A pin joins an aluminium link to a fork in a robot's elbow linkage. Measure along its axis from the link's middle.

The link's eye spans ±30 mm with a 42 mm bore, and the pin must stay tight in it up to 60 K above room temperature. In the fork it turns in two taper roller bearings, 40 × 68 × 19, whose inner ends are at ±44. Lip seals for a 50 mm running surface sit from 35 to 42 on both sides. On one side a separate spacer provides that surface; on the other the pin does. End caps close the fork at ±67. The pin goes in from one side, through the fork's 68 mm bores.

The link pushes and pulls with up to 70 kN, swinging to and fro, in grease. Two per robot, so 400 a year.

At 70 kN each bearing takes 35 kN, centred 23.5 mm outside the eye. On the spacer's side only the 40 mm journal carries it, with 35,000 × 23.5 / 6,283 = 131 MPa. Heat-treated 42CrMo4 bears that in reversal, but a sharp inner corner would multiply it and could start a crack, and a grinding wheel can't leave one. So the corners at both ends of the seat and at the bearing's shoulder have a radius of 0.5 mm. With it the stress peaks at about 2.3 times the 131, or 300 MPa, where the steel bears about 350 at this size. The radius clears the eye, the spacer and the bearing's own rounded corner.

The seat is 42.05 mm, so 0.05 mm tight. At 60 K the aluminium outgrows the steel by about 0.03, and 0.02 is left. Pressing it cold would score the eye. Chilled in liquid nitrogen the pin shrinks by about 0.08 and slides in.

A 50 mm collar stops it at the eye's face. The same collar is the seal's running surface, hardened there, and its end locates one bearing. Beyond it the collar drops to 48 mm, to touch only the inner ring.

The pin is turned, then seat, collar and journals are ground in one holding, so they share one axis. It is 124 mm long and ends 1 mm inside the bearings' outer faces.

CAD program (CadQuery, mm):

```python
"""Link pin."""

import cadquery as cq

ROLLER_FIT = 0.015  # added to the radius of a journal that a taper roller bearing is pressed onto; n6 at 40 mm
PIN_FILLET = 0.5  # radius of the inner corners where a pin bends; the bearing's own corner is rounder

bearing_bore, bearing_outside, bearing_width = 40, 68, 19  # taper roller bearing 32008
seal_bore = 50
pin, press, eye, bearing_at = 42, 0.025, 30, 44
by = 0.8  # chamfer on the outside corners, at most a third of the step

end = bearing_at + bearing_width - 1
journal = bearing_bore / 2 + ROLLER_FIT
seat = pin / 2 + press
ring_land = 0.16 * (bearing_outside - bearing_bore)
land = bearing_bore / 2 + ring_land - 0.5
collar = seal_bore / 2
collar_top = bearing_at - 1.5

seat_by = (seat - journal) / 3
collar_by = (collar - land) / 3
land_by = (bearing_at - collar_top) / 3

# both ends of the seat, and the bearing's shoulder, are rounded
result = (
    cq.Workplane("XZ")
    .moveTo(0, -end)
    .lineTo(journal - by, -end)
    .lineTo(journal, by - end)
    .lineTo(journal, 0.5 - eye - PIN_FILLET)
    .tangentArcPoint((journal + PIN_FILLET, 0.5 - eye), relative=False)
    .lineTo(seat - seat_by, 0.5 - eye)
    .lineTo(seat, 0.5 - eye + seat_by)
    .lineTo(seat, eye - PIN_FILLET)
    .tangentArcPoint((seat + PIN_FILLET, eye), relative=False)
    # From the middle piece's face, under the seal, to the bearing's inner ring.
    .lineTo(collar - by, eye)
    .lineTo(collar, eye + by)
    .lineTo(collar, collar_top - collar_by)
    .lineTo(collar - collar_by, collar_top)
    .lineTo(land, collar_top)
    .lineTo(land, bearing_at - land_by)
    .lineTo(land - land_by, bearing_at)
    .lineTo(journal + PIN_FILLET, bearing_at)
    .tangentArcPoint((journal, bearing_at + PIN_FILLET), relative=False)
    .lineTo(journal, end - by)
    .lineTo(journal - by, end)
    .lineTo(0, end)
    .close()
    .revolve(360, (0, 0, 0), (0, 1, 0))
)
```
